This is the floor of a hexacopter's hub. It holds six arm roots and the electronics, and landing gear hangs from it. Datum: hub centre, nose towards -y.

- Roots: every 60° from +x, middles at radius 104 mm. Each has M3 screws at ±15 mm radially and 0 and ±15.5 mm across, and two 3 mm locating pins at ±7.5 mm on its centreline.
- Boards: M3 on a 30.5 mm square at the centre, and at y = ±118.5 mm for a camera and a transmitter. Leads must pass through beside them.
- Landing gear: 44 mm wide lips stand at x = ±125.3 mm and square themselves to the floor's edge.
- Load: 100 N at an arm's end puts 935 N in the floor's plane at a root.
- Outdoor use, light weight; 500 a year.

The load lies in the plane, so flat sheet suits it. Across a 44 mm root lobe, less three 3.4 mm holes, 2 mm sheet sees 935 / 67.6 = 14 MPa. I use 5052-H32, laser cut; at 500 a year a press tool wouldn't pay. Tumbling breaks the edges for the leads, and a thin anodised coat won't settle under the screws as a thick paint would.

Each lobe ends at 125 mm, which leaves the gear's lip 0.3 mm of play. All M3 and pin holes are 3.4 mm, so the pins act as pilots while the screws fix the arm. Tongues reach y = ±139 mm to carry the outer boards, with a 28 × 20 mm cable window behind each. Four 33 × 38 mm windows save about 27 g. A 20 mm hole opens the floor under the central board.

The model, in CadQuery:

```python
"""Lower plate."""

from math import cos, radians, sin, tan
import cadquery as cq

ARM_ANGLES = range(0, 360, 60)
PLATE_T = 2
HUB_R = 125
LOBE_W = 44
SCALLOP_DEPTH = 10
NOTCH_Y = 111
TONGUE_Y = 139
TONGUE_ROOT_W = 60
TONGUE_TIP_W = 54
PLATE_CORNER_R = 3
M3_CLEAR = 3.4
WINDOW_R = 3
BOARD_PITCH = 30.5  # 30.5 x 30.5 M3 board pattern
CAMERA_Y = 118.5
CABLE_WINDOW = (28, 20)
CABLE_WINDOW_Y = 91
FLOOR_WINDOW = (33, 38)
FLOOR_WINDOW_X = 56.5
FLOOR_WINDOW_Y = 35
FLOOR_HOLE_D = 20  # under the flight controller
BOLT_ROW_PITCH = 30
BOLT_PITCH = 15.5
ROOT_PIN_PITCH = 15
SADDLE_L = 42
ROOT_R = HUB_R - SADDLE_L / 2
BOLT_SPOTS = [(x * BOLT_ROW_PITCH / 2, y * BOLT_PITCH) for x in (-1, 1) for y in (-1, 0, 1)]
PIN_SPOTS = [(x * ROOT_PIN_PITCH / 2, 0) for x in (-1, 1)]


def turned(x, y, angle):
    """A point of the arm along +x, carried round the hub."""
    a = radians(angle)
    return (x * cos(a) - y * sin(a), x * sin(a) + y * cos(a))


def root_spot(angle, spot):
    return turned(ROOT_R + spot[0], spot[1], angle)


ROOT_HOLES = [root_spot(angle, spot) for angle in ARM_ANGLES for spot in BOLT_SPOTS]


def hub_blank():
    """The plate's outline and its root screw holes."""
    step = ARM_ANGLES.step
    side_corner = (HUB_R, LOBE_W / 2)
    near_corner = turned(HUB_R, -LOBE_W / 2, step)
    far_corner = turned(HUB_R, LOBE_W / 2, step)
    notch = (far_corner[0] - (far_corner[1] - NOTCH_Y) / tan(radians(step)), NOTCH_Y)
    return (
        cq.Workplane("XY")
        .lineTo(HUB_R, 0)
        .lineTo(*side_corner)
        .sagittaArc(near_corner, SCALLOP_DEPTH)
        .lineTo(*far_corner)
        .lineTo(*notch)
        .lineTo(TONGUE_ROOT_W / 2, NOTCH_Y)
        .lineTo(TONGUE_TIP_W / 2, TONGUE_Y)
        .lineTo(0, TONGUE_Y)
        .close()
        .extrude(PLATE_T)
        .mirror("YZ", union=True)
        .mirror("XZ", union=True)
        .edges("|Z")
        .fillet(PLATE_CORNER_R)
        .pushPoints(ROOT_HOLES)
        .circle(M3_CLEAR / 2)
        .cutThruAll()
    )


floor_windows = (
    cq.Workplane("XY")
    .rarray(2 * FLOOR_WINDOW_X, 2 * FLOOR_WINDOW_Y, 2, 2)
    .rect(*FLOOR_WINDOW)
    .extrude(PLATE_T)
    .edges("|Z")
    .fillet(WINDOW_R)
)
cable_windows = (
    cq.Workplane("XY")
    .pushPoints([(0, -CABLE_WINDOW_Y), (0, CABLE_WINDOW_Y)])
    .rect(*CABLE_WINDOW)
    .extrude(PLATE_T)
    .edges("|Z")
    .fillet(WINDOW_R)
)
board_holes = [
    (x * BOARD_PITCH / 2, board_y + y * BOARD_PITCH / 2)
    for board_y in (-CAMERA_Y, 0, CAMERA_Y)
    for x in (-1, 1)
    for y in (-1, 1)
]

plate = (
    hub_blank()
    # Pilot holes for the root pins
    .pushPoints([root_spot(angle, spot) for angle in ARM_ANGLES for spot in PIN_SPOTS])
    .circle(M3_CLEAR / 2)
    .cutThruAll()
    .cut(floor_windows)
    .cut(cable_windows)
    .pushPoints([(0, 0)])
    .circle(FLOOR_HOLE_D / 2)
    .cutThruAll()
    .pushPoints(board_holes)
    .circle(M3_CLEAR / 2)
    .cutThruAll()
)

result = plate
```
